A drop pin locks a dolly's drawbar into a tugger's coupling. The pin is lifted by a knob against a spring, which sits in a bore open at the top. That bore needs a lid that holds the spring and ends the pin's lift.

Datum: the pin's axis, on the coupling's top face.

- Top face: 76 × 28 mm, the axis in its middle; bore 18 mm.
- M4 threads in the top face, 20 mm either side of the axis along the 76 mm.
- The pin's 10 mm stem slides through the lid. A 13 mm shoulder below must not pass.
- The knob's underside rests 4 mm over the top face.
- Load from below: up to 150 N, when someone pulls the knob hard.
- Used many times a shift with bare hands. 800 a year.

A small flat plate is enough. It has under 4 mm of height, so I take 3 mm S235 and leave 1 mm below the knob; the pin then always drops fully home.

Pulled with 150 N between screws 40 mm apart, the plate bends with 150 × 40 / 4 = 1,500 N mm. Its weakest section, across the stem's hole, is 15.6 × 3 mm: 1,500 / 23.4 = 64 MPa, about a quarter of yield.

The stem's hole is 10.4 mm. That slides freely after plating, and still stops the 13 mm shoulder all round. The plate measures 56 × 26 mm with 4 mm corners, so it covers the bore and stays 1 mm inside the coupling's front and back, where a hand passes. Screw holes are 4.5 mm. It is laser-cut, tumbled to take off the sharp edges, and zinc-plated.

CAD program (build123d, mm):

```python
"""Coupling cap."""

from build123d import *

SIDE_T = 3
HEAD_D = 28
CAP_SCREW_X = 20
UP = (0, 0, 1)
ON = (Align.CENTER, Align.CENTER, Align.MIN)
CLEAR = {3: 3.4, 4: 4.5, 5: 5.5, 6: 6.6, 8: 9}


def holes(mouths, way, d, depth, sink=0):
    """Holes from each mouth along way, countersunk at 90 degrees to the diameter sink."""
    with Locations(*[Plane(mouth, z_dir=way) for mouth in mouths]):
        Cylinder(d / 2, depth, align=ON, mode=Mode.SUBTRACT)
        if sink:
            Cone(sink / 2, d / 2, (sink - d) / 2, align=ON, mode=Mode.SUBTRACT)


def both(size):
    return -size, size


with BuildPart() as cap:
    with BuildSketch():
        RectangleRounded(2 * CAP_SCREW_X + 16, HEAD_D - 2, 4)
    extrude(amount=SIDE_T)
    holes([(0, 0)], UP, 10.4, SIDE_T)
    holes([(x, 0) for x in both(CAP_SCREW_X)], UP, CLEAR[4], SIDE_T)

result = cap.part
```
